- Keeps the end turns of a 200 V motor winding off the steel stack, one at each end: 24,000 a year.
- Stack face, z = 0: twelve teeth 14 mm wide, from radius 51.5 to 68.5, then yoke to 78. The teeth end in shoes about 22 mm wide, which reach in to radius 48.5. Four 3 mm holes at radius 73.5, at ±30° and opposite.
- Paper slot liners stand 3 mm out of the stack beside each tooth.
- Coils of 0.9 mm wire are wound tightly over the part between radius 52.3 and 67.9. They build up to 8.7 mm at the inside and 12 at the outside.
- The rotor, 95.6 mm across, turns inside. The frame's bore is 153.4.
- Leads 2.9 mm thick run round between part and frame, then cross to the coils.
- The winding runs at about 120 °C.

The part must insulate, stay stiff under wire tension and stand 120 °C, so it is moulded in glass-filled PBT. It parts at the face that lies on the stack.

Each tooth gets a cap 4.2 mm high, 1.2 above the liners, which lets the wire bear on plastic and not on paper edges. A plain cap 3.5 high would fail in this: at the liners' top edge its rounded corner would be only 6.8 mm from the tooth's middle, while the paper, 0.25 thick, reaches 7.25, so the tight wire would bend over the paper. Each cap therefore has a head 14.8 wide from z = 3.2 to 4.2, which reaches 7.4 and covers the liners; the mould half on the stack's side forms the step under it. The coil's designer is asked to open the coil to 14.8 and to raise its ends by 0.7 over the brief's heights: to 9.4 at the inside, still 0.1 below the inner cheek, and 12.7 at the outside. Rounded corners of 1 mm ease the wire's bend. An inner cheek 9.5 high keeps the turns from sliding toward the rotor.

The outer wall is also 9.5 high. It supports most of the coil but stays below the outermost turns, so the leads can cross over it. Its corners reach radius 72.6, which leaves 4.1 mm to the frame for a 2.9 mm lead. A flange 2.2 thick, out to radius 75.5, insulates the yoke under those leads. Four tapered pegs locate the part.

CAD program (CadQuery, mm):

```python
"""End insulator."""

from math import cos, radians, sin, tan
import cadquery as cq

TEETH = 12
TOOTH_W = 14
SLOT_FLOOR = 68.5
PEG_R = 73.5
PEG_D = 3
LINER_OVER = 3
INSULATOR_T, INSULATOR_R, TOOTH_CAP, CHEEK_T, CHEEK_W, CHEEK_H = 2.2, 75.5, LINER_OVER + 1.2, 1.4, 13.6, 9.5
HEAD_W, HEAD_AT = 14.8, LINER_OVER + 0.2  # each cap's head covers the liners' edges
COIL_IN = 52.3
SLOT_ANGLE = 180 / TEETH


def polar(r, angle):
    return r * cos(radians(angle)), r * sin(radians(angle))


def circle_of(r, count, start=0):
    return [polar(r, start + 360 * k / count) for k in range(count)]


def slot_floors(r):
    """The corners of a polygon with a flat at r across each tooth."""
    return circle_of(r / cos(radians(SLOT_ANGLE)), TEETH, SLOT_ANGLE)


PEGS = circle_of(PEG_R, 2, 30) + circle_of(PEG_R, 2, -30)

wall, half = SLOT_FLOOR + 0.1, TOOTH_W / 2 - 0.1  # the liners run on past both
head = HEAD_W / 2

insulator = (
    cq.Workplane("XY")
    .circle(INSULATOR_R)
    .polyline(slot_floors(wall + 1))
    .close()
    .extrude(INSULATOR_T)
)

cheek = (
    cq.Workplane("XY")
    .polyline(slot_floors(wall + CHEEK_T + 0.1))
    .close()
    .extrude(CHEEK_H, taper=1)
    .cut(
        cq.Workplane("XY")
        .polyline(slot_floors(wall))
        .close()
        .workplane(offset=CHEEK_H)
        .polyline(slot_floors(wall + CHEEK_H * tan(radians(1))))
        .close()
        .loft(ruled=True)
    )
)
insulator = insulator.union(cheek)

bend = sin(radians(45))
tooth = (
    cq.Workplane("YZ")
    .workplane(offset=COIL_IN - 0.5)
    .moveTo(-half, 0)
    .lineTo(half, 0)
    .lineTo(half, HEAD_AT)
    .lineTo(head, HEAD_AT)
    .threePointArc((head - 1 + bend, TOOTH_CAP - 1 + bend), (head - 1, TOOTH_CAP))
    .lineTo(1 - head, TOOTH_CAP)
    .threePointArc((1 - head - bend, TOOTH_CAP - 1 + bend), (-head, HEAD_AT))
    .lineTo(-half, HEAD_AT)
    .close()
    .extrude(wall - COIL_IN + 1)
    .union(
        cq.Workplane("XY")
        .center(COIL_IN - 0.05 - CHEEK_T / 2, 0)
        .rect(CHEEK_T, CHEEK_W)
        .extrude(CHEEK_H, taper=1)
    )
)
for k in range(TEETH):
    insulator = insulator.union(tooth.rotate((0, 0, 0), (0, 0, 1), 360 * k / TEETH))

peg = cq.Solid.makeCone(PEG_D / 2 - 0.25, PEG_D / 2 - 0.08, 2.5, pnt=cq.Vector(0, 0, -2.5))
insulator = insulator.union(cq.Workplane("XY").pushPoints(PEGS).eachpoint(lambda loc: peg.moved(loc)))

result = insulator
```
